- Upright at the heel of a prosthetic foot. It anchors a link that stops the ankle from opening too far.
- Datum: floor under the ankle; y to the heel, z up.
- Its foot lies under a carbon sole spring: radius 43.7 mm about y 0, z 56, then a tail rising 8° that ends at y 48.5, its lower edge bevelled 3 mm.
- Two M8 bolts at x ±9.5, 31.5° behind vertical, enter from below; heads seat 51.5 mm from that axis.
- Link: 6 mm wide, on a 6 mm long bush and a 5 mm pin with M4 tip at y 53, z 66. It pulls forward and 29° up: 1.0 kN each step, 3.6 kN ultimate.
- A rubber stop's 5 mm stem buttons in at z 42.
- A plastic heel piece bears underneath, held by an M5 screw at y 43.
- Wet; 1,500 a year.

Bending at the root decides the upright's section. The forward pull is 3.15 kN, 34 mm above it, so 106 N m at the ultimate load. A post 35 mm wide and 8.9 mm deep sees 6 × 106,000 / (35 × 8.9²) = 229 MPa, and about 64 MPa in walking. Aluminium 7075-T6 carries both, and a 4.2 mm root radius eases the corner.

Foot and upright share one side outline, so the bar is extruded to it and sawn. Milling adds the flanks, the fork and the holes, and black anodising protects it from water. Against the carbon that is not enough: where the foot works on the spring the coat wears through, and wet carbon corrodes bare aluminium. So the foot must be bedded on the spring in polysulphide sealant when it is bolted up.

The foot is 40 mm wide and 7.8 mm thick under the bolt heads, so it needs no washers. It leans on the spring's tail, and I estimate 280 MPa in it at the ultimate load. Its sloped sole also keys the heel piece against turning.

Above the waist the flanks curve in to about 20 mm at the top, where the load needs less width. The fork's slot is 6.4 mm wide.

CAD program (OpenSCAD, mm):

```openscad
// Rear post.

$fn = 96;

ANKLE_Z = 56;
LEAN = 3.5;  // built for a 10 mm heel, the foot leans back so far on a flat floor
SADDLE_ANGLE = 35;  // the saddle bolts lie so far behind the leg's axis
LEAD_IN = 0.4;
C_OUTER = 35.5;
SADDLE_HOLE = 8.5;
SADDLE_BOLT_X = 9.5;
HEEL_SCREW = 5;
HEEL_SCREW_Y = 43;
JOURNAL_SEAT = 5;
JOURNAL_THREAD = 4;
REAR_SHOULDER_X = 6.2;
REAR_JOURNAL = [53, 66];
TONGUE = 2;
SADDLE_R = C_OUTER + TONGUE;
SPRING_SADDLE = 6.2;
SADDLE_TO = -40;
TAIL_Y = 48.5;
TAIL_BEND = 15;
TAIL_RISE = 8;
POST_FOOT_HALF = 20;
POST_FOOT_FROM = -76;
POST_TOE_Z = 7;
POST_SOLE_Z = 19;
BOLT_FACE = 51.5;
POST_HALF = 17.5;
POST_WAIST_Z = 28;
POST_FLANK_R = 125;  // from the waist up each flank is one arc
POST_TOP_Z = 71;
POST_DEPTH = 9;
POST_TOP_BEVEL = 2;
POST_ROOT = 4.2;
POST_SLOT = 6.4;
POST_SLOT_Z = 46.5;
POST_STEP_Y = 43.5;
STEM_D = 5;
STEM_Z = 42;
ANKLE = [0, ANKLE_Z];
SADDLE_UNDER = SADDLE_R + SPRING_SADDLE;
eps = 0.1;

function polar(r, angle, centre = [0, 0]) = centre + r * [cos(angle), sin(angle)];

// Points along an arc; first = 1 leaves out the starting point.
function arc(r, from, to, centre, first = 0, steps = 24) =
    [for (i = [first:steps]) polar(r, from + (to - from) * i / steps, centre)];

FLANK_CENTRE = [POST_HALF - POST_FLANK_R, POST_WAIST_Z];

function flank_x(z) = FLANK_CENTRE[0] + sqrt(pow(POST_FLANK_R, 2) - pow(z - POST_WAIST_Z, 2));

EAR_HALF = flank_x(REAR_JOURNAL[1]);
POST_TOP_HALF = flank_x(POST_TOP_Z);
POST_FRONT = TAIL_Y + 0.1;
POST_BACK = TAIL_Y + POST_DEPTH;
TAIL_CENTRE = polar(SADDLE_R + TAIL_BEND, SADDLE_TO, ANKLE);

// The point at y on the straight tail, so deep under its upper face.
function tail_point(depth, y) =
    let (start = polar(TAIL_BEND - depth, 90 + TAIL_RISE, TAIL_CENTRE))
    [y, start[1] + (y - start[0]) * tan(TAIL_RISE)];

// The saddle and the bend into the tail behind it, so deep under the base spring's upper face.
function saddle_curve(depth, start) = concat(
    arc(SADDLE_R + depth, start, SADDLE_TO, ANKLE),
    arc(TAIL_BEND - depth, 180 + SADDLE_TO, 90 + TAIL_RISE, TAIL_CENTRE, first = 1)
);

// The underside of the post's foot, from the back: the sole, the face for the bolts' heads, and its toe.
function post_sole(front, back) =
    let (
        slope = SADDLE_ANGLE - LEAN,
        face = polar(BOLT_FACE, slope - 90, ANKLE),
        toe_y = face[0] + (POST_TOE_Z - face[1]) / tan(slope),
        sole_y = face[0] + (POST_SOLE_Z - face[1]) / tan(slope),
        setback = POST_ROOT * tan(slope / 2)
    )
    concat(
        [[back, POST_SOLE_Z]],
        arc(POST_ROOT, 90, 90 + slope, [sole_y + setback, POST_SOLE_Z - POST_ROOT]),
        arc(POST_ROOT, slope - 90, -90, [toe_y - setback, POST_TOE_Z + POST_ROOT]),
        [[front, POST_TOE_Z]]
    );

module post_side() {
    toe = polar(SADDLE_UNDER, POST_FOOT_FROM, ANKLE);
    root_centre = tail_point(SPRING_SADDLE - POST_ROOT, POST_FRONT - POST_ROOT);
    polygon(concat(
        saddle_curve(SPRING_SADDLE, POST_FOOT_FROM),
        arc(POST_ROOT, TAIL_RISE - 90, 0, root_centre),
        [
            [POST_FRONT, POST_TOP_Z - POST_TOP_BEVEL],
            [POST_FRONT + POST_TOP_BEVEL, POST_TOP_Z],
            [POST_BACK, POST_TOP_Z]
        ],
        post_sole(toe[0], POST_BACK)
    ));
}

module post_front() {
    flank_end = asin((POST_TOP_Z - POST_WAIST_Z) / POST_FLANK_R);
    slot_r = POST_SLOT / 2 - 0.1;
    difference() {
        for (side = [0, 1])
            mirror([side, 0])
                polygon(concat(
                    [[-eps, 0], [POST_HALF, 0]],
                    arc(POST_FLANK_R, 0, flank_end, FLANK_CENTRE),
                    [[POST_TOP_HALF, POST_TOP_Z + 1], [-eps, POST_TOP_Z + 1]]
                ));
        offset(r = slot_r) offset(delta = -slot_r)
            translate([-POST_SLOT / 2, POST_SLOT_Z])
                square([POST_SLOT, POST_TOP_Z - POST_SLOT_Z + 10]);
    }
}

// Holes that leave the ankle axis through the saddle.
module saddle_holes(d) {
    translate([0, 0, ANKLE_Z])
        rotate([SADDLE_ANGLE - LEAN + 180, 0, 0])
            for (x = [-SADDLE_BOLT_X, SADDLE_BOLT_X])
                translate([x, 0, 0])
                    cylinder(d = d, h = BOLT_FACE + 5);
}

// A journal's lead-in, its reamed seat up to the shoulder and the thread beyond; half is how far the faces lie from the middle.
module journal_seat(at, half, shoulder) {
    r = JOURNAL_SEAT / 2;
    thread = JOURNAL_THREAD / 2;
    flare = 2;
    translate([0, at[0], at[1]])
        rotate([0, 90, 0])
            rotate_extrude()
                polygon([
                    [0, -half - flare],
                    [0, half + flare],
                    [thread, half + flare],
                    [thread, shoulder],
                    [r, shoulder],
                    [r, LEAD_IN - half],
                    [r + LEAD_IN + flare, -half - flare]
                ]);
}

difference() {
    rotate([90, 0, 90])
        linear_extrude(2 * POST_FOOT_HALF, center = true)
            post_side();

    // behind the step the post narrows to its front outline
    translate([0, POST_STEP_Y + TAIL_Y, 0])
        rotate([90, 0, 0])
            linear_extrude(TAIL_Y)
                difference() {
                    square([4 * POST_HALF, 4 * POST_TOP_Z], center = true);
                    post_front();
                }

    saddle_holes(SADDLE_HOLE);
    journal_seat(REAR_JOURNAL, EAR_HALF, REAR_SHOULDER_X);

    // stem
    translate([0, POST_BACK + eps, STEM_Z])
        rotate([90, 0, 0])
            cylinder(d = STEM_D, h = 2 * POST_DEPTH);

    // heel screw
    translate([0, HEEL_SCREW_Y, POST_SOLE_Z - eps])
        cylinder(d = HEEL_SCREW, h = POST_TOP_Z - POST_SOLE_Z);
}
```
